- Holds the outer bearing of a chain pinion's shaft, and moves it to take up chain wear.
- Datum: the shaft's axis with a new chain; the chain's other wheel lies aft.
- Bearing 6205: 52 mm outside, 15 mm wide; its outer ring must sit tight.
- Travel: 5 mm forward, in a guide pocket of the chain cover that is cut to suit this part. It must not turn or tilt there.
- An M8 × 20 screw pulls from the front, at the bearing's mid-width; its head seats 53 mm ahead of the datum.
- Room: within 57 mm of the datum at every setting.
- Load: 5.5 kN aft at peak torque.
- Runs in grease.
- Two per machine, 120 a year.

The part is a small slide, pulled forward by one screw against the chain. It is milled from 6061 plate, 15 mm thick, as wide as the bearing.

The bearing's seat is 51.98 mm, slightly under the ring's size, for a tight fit. Round it the block is 62 mm wide with straight sides, which guide it and stop it from turning; 5 mm of wall remains beside the ring.

The nose reaches 44 mm forward. An M8 thread runs through it into the bore, 18 mm long. With a new chain the screw has 11 mm of engagement, and more as the block moves forward. At 5.5 kN its 36.6 mm² carry 150 MPa, low for an 8.8 screw.

Corners of 12 mm radius let a sturdy cutter make the pocket, and keep the block within 54 mm of the datum when fully forward.

The part in build123d (millimetres):

```python
"""Bearing carrier. The draw screw in its nose holds it against the chain's pull."""

from build123d import *

BEARING = {7002: (15, 20.4, 32, 9), 6003: (17, 22.8, 35, 10), 6004: (20, 27, 42, 12), 6205: (25, 33.6, 52, 15), 6815: (75, 84, 95, 10)}  # ISO 15: bore, inner ring, outside, width
SEAT = {size: outside - 0.02 for size, (_, _, outside, _) in BEARING.items()}  # ISO 286 N7
CARRIER_W = 62
CARRIER_NOSE = 44
CARRIER_R = 12


def discs(points, d, plane=Plane.XY):
    with BuildSketch(plane) as sketch:
        with Locations(*points):
            Circle(d / 2)
    return sketch.sketch


def pad(w, h, radius, plane=Plane.XY, points=((0, 0),)):
    with BuildSketch(plane) as sketch:
        with Locations(*points):
            RectangleRounded(w, h, radius) if radius else Rectangle(w, h)
    return sketch.sketch


def level(z):
    return Plane.XY.offset(z)


def drill(plane, points, d, depth):
    extrude(discs(points, d, plane), -depth, mode=Mode.SUBTRACT)


def carrier_outline(travel=0, play=0):
    """The bearing carrier, or the room that it slides in."""
    front, back = -CARRIER_NOSE - travel - play, CARRIER_W / 2 + play
    return pad(back - front, CARRIER_W + 2 * play, CARRIER_R + play, points=[((front + back) / 2, 0)])


CARRIER_T = BEARING[6205][3]
CARRIER_END = Plane((-CARRIER_NOSE, 0, CARRIER_T / 2), (0, 0, 1), (-1, 0, 0))

with BuildPart() as carrier:
    extrude(carrier_outline(), CARRIER_T)
    drill(level(CARRIER_T), [(0, 0)], SEAT[6205], CARRIER_T)
    drill(CARRIER_END, [(0, 0)], 8, CARRIER_NOSE)

result = carrier.part
```
